Four of these carry a benchtop machine's base plate above its sheet-metal floor, so we need 400 a year. The machine weighs 42 kg and carries up to 7 kg more. On an uneven bench two legs may take it all.

Heights are from the floor's top face. The base plate's underside is at 75 mm; the plate is 10 mm thick with a 9 mm hole on the leg's axis. From below, a rubber foot's M8 stud comes through the floor and stands 18 mm above it.

A drawer of 2 mm sheet slides on the floor past the leg. Its edge runs 8.5 mm from the leg's axis. The leg should guide that edge and stop the drawer from lifting, without jamming it. The space is dry and closed.

A round column with a thread in each end does this, so it is turned from 25 mm bright bar. Free-cutting steel suits 400 pieces with deep threads.

The foot is necked to 16 mm over 2.5 mm of height. The 2 mm drawer runs in that neck with 0.5 mm of room above it and 0.5 mm beside it. The full diameter reaches 4 mm over the drawer's edge and keeps it down, so no separate guide rails are needed.

The length is 75 mm. Both M8 threads are 23 mm deep, which takes the foot's 18 mm of stud and, at the top, a 25 mm screw through the plate. Half of 49 kg is 240 N. On the narrowest ring, at the neck's chamfered end, that is under 2 MPa, so the drawer sets the shape and strength doesn't. Nickel plating keeps rust off.

CAD program (build123d, mm):

```python
"""Leg."""

from build123d import *

Z = Vector(0, 0, 1)
HIGH = (Align.CENTER, Align.CENTER, Align.MAX)
PITCH = {3: 0.5, 4: 0.7, 5: 0.8, 6: 1, 8: 1.25}
CORE = {3: 2.5, 4: 3.3, 5: 4.2, 6: 5, 8: 6.8}
LEAD_IN = 0.5
FOOT_H = 20
FLOOR_T = 2
FLOOR_Z = FOOT_H + FLOOR_T
PLATE_Z = 107
PLATE_T = 10
POST_D = 25
POST_THREAD = 23
NECK_D = 16
LEG_NECK = 2.5
LEG_L = PLATE_Z - PLATE_T - FLOOR_Z
SLIDE_FIT = 0.02


def facing(points, out):
    """Places at the points whose z looks out of the work."""
    return [Plane(Vector(p), z_dir=out).location for p in points]


def drilled(points, out, d, depth):
    with Locations(*facing(points, out)):
        Cylinder(d / 2, depth, align=HIGH, mode=Mode.SUBTRACT)


def tapped(points, out, m, depth):
    """A blind thread, drilled three pitches deeper."""
    drilled(points, out, m, depth)
    drilled(points, out, CORE[m], depth + 3 * PITCH[m])


def rod(d, z0, z1, mode=Mode.ADD):
    with Locations((0, 0, (z0 + z1) / 2)):
        Cylinder(d / 2, abs(z1 - z0), mode=mode)


length = LEG_L
necks = (LEG_NECK, 0)

with BuildPart() as bar:
    rod(POST_D, necks[0], length - necks[1])
    rod(NECK_D - SLIDE_FIT, 0, length)
    rims = bar.edges().filter_by(GeomType.CIRCLE)
    chamfer([rim for rim in rims if rim.radius > NECK_D / 2 or round(rim.arc_center.Z, 3) in (0, length)], LEAD_IN)
    for z, out in ((0, -Z), (length, Z)):
        tapped([(0, 0, z)], out, 8, POST_THREAD)

result = bar.part
```
